Motor leads pass through two aligned openings in aluminium, one in a motor's housing and one in the floor of the controller above it. Each opening is 14 × 24 mm with 3.2 mm corner radii, and its walls are at least 6 mm deep. The edges would chafe the leads, since the vehicle shakes all the time.

Each opening needs a lining that stays put without screws or glue. Three leads of 2.4 mm and four of 1.2 mm run through it with some slack. They arrive with their plugs already on, the largest 8.2 × 22.7 mm, so the lining has to go on afterwards. It must not stand out of the opening. There is some oil mist and warmth from the motor. Two per unit make 4,000 a year.

Rubber can be opened round the leads and then hold itself in the slot. NBR stands the oil, and a flat shape can be cut from 6 mm sheet by water jet.

The block is 14.5 × 24.5 mm, 0.5 mm over the opening each way, so it sits under pressure. At 6 mm thick it fills the shallower opening and stays flush.

A window of 8 × 16 mm passes all seven leads loosely and leaves at least 3 mm of rubber round them. The largest plug won't go through it, so a 0.6 mm slit runs from the window out through one long side. The bush is spread there and laid round the leads. Once it is pushed in, the 0.5 mm squeeze nearly closes the slit. The slit's corners are rounded by 0.3 mm. It is why the bush is cut by water jet: a steel-rule die would need two knives 0.6 mm apart, too close for rubber 6 mm thick.

The part in FreeCAD (millimetres):

```python
"""Lead bush. One lines the housing's slot and one the base's."""

import FreeCAD as App
import Part
from FreeCAD import Vector

LEAD_SLOT = (14, 24)
LEAD_WINDOW = (8, 16)
BUSH_T = 6
BUSH_GRIP = 0.5
BUSH_SLIT = 0.6
SLOT_R = 3.2  # corners of the openings, and of the bush
slot = LEAD_SLOT
window = LEAD_WINDOW
window_r = 1


def upright_edges(shape):
    return [e for e in shape.Edges if abs(e.Vertexes[0].Z - e.Vertexes[-1].Z) > 1e-3]


def rounded_block(width, length, radius):
    block = Part.makeBox(width, length, BUSH_T, Vector(-width / 2, -length / 2, 0))
    return block.makeFillet(radius, upright_edges(block))


bush = rounded_block(*(size + BUSH_GRIP for size in slot), SLOT_R)
bush = bush.cut(rounded_block(*window, window_r))
bush = bush.cut(Part.makeBox(slot[0], BUSH_SLIT, BUSH_T, Vector(0, -BUSH_SLIT / 2, 0)))
slit_edges = [e for e in upright_edges(bush) if abs(e.CenterOfMass.y) < BUSH_SLIT]
bush = bush.makeFillet(BUSH_SLIT / 2, slit_edges)

result = bush
Part.show(result)
```
